A hand-guided measuring arm has links of aluminium tube, 28 mm outside and 24 mm bore, and this part ends each tube so that it fits a joint. The joint offers a round socket, 16 mm across and 18 mm deep, with an M6 set screw that presses from one side, 9 mm in; friction hinges limit the load to 5 N·m, in bending or twist. The link's length must repeat from arm to arm, the arm should be light to guide, and 120 of these parts are needed a year.

Three steps on one axis do the job, so the plug is turned and bored from 6061-T6 bar.

The stem is 15.98 mm across and 17.5 mm long, 0.5 mm short of the socket's floor. With ±0.2 mm on both lengths, at least 0.1 mm stays free there, so the collar always seats first and the link's length repeats; an 18 mm stem could bottom first and hold the collar up to 0.4 mm off the joint. The stem's 9 mm bore leaves a 3.5 mm wall under the set screw. At 5 N·m it bends with 5,000 / 360 = 14 N/mm².

The other end is 23.75 mm across and goes 16 mm into the tube, with 0.125 mm all round for adhesive. Twist loads that bond with 5,000 / 11.9 / 1,194 = 0.35 N/mm², which is little for a structural adhesive.

Between them a collar, 28 mm across and 2 mm thick, stops against the tube's end. It sets the link's length and lies flush with the tube. The end inside the tube is hollowed to 19 mm to save weight, and the through bore lets air out when the second plug is pushed in.

CAD program (FreeCAD, mm):

```python
"""Tube plug. Bonded into a digitizer tube above its collar; its stem fits a knuckle's socket."""

import FreeCAD as App
import Part
from FreeCAD import Vector

STEM_D = 16
SOCKET = 18
STEM_GAP = 0.5  # left at the socket's floor, so that the collar seats first
TUBE_D, TUBE_WALL, PLUG_COLLAR, PLUG_GRIP = 28, 2, 2, 16

seat, top = TUBE_D - 2 * TUBE_WALL - 0.25, PLUG_COLLAR + PLUG_GRIP
bottom = STEM_GAP - SOCKET

stem = Part.makeCylinder((STEM_D - 0.02) / 2, -bottom, Vector(0, 0, bottom))
collar = Part.makeCylinder(TUBE_D / 2, PLUG_COLLAR)
grip = Part.makeCylinder(seat / 2, PLUG_GRIP, Vector(0, 0, PLUG_COLLAR))
part = stem.multiFuse([collar, grip]).removeSplitter()

# Chamfer the rims at both ends
rims = [e for e in part.Edges
        if abs(e.BoundBox.ZMax - e.BoundBox.ZMin) < 0.01
        and min(abs(e.CenterOfMass.z - bottom), abs(e.CenterOfMass.z - top)) < 0.01]
part = part.makeChamfer(0.5, rims)

# Through bore, wider inside the grip
part = part.cut(Part.makeCylinder(9 / 2, top - bottom + 2, Vector(0, 0, bottom - 1)))
part = part.cut(Part.makeCylinder(19 / 2, top - 6 + 1, Vector(0, 0, 6)))

result = part.removeSplitter()
Part.show(result)
```
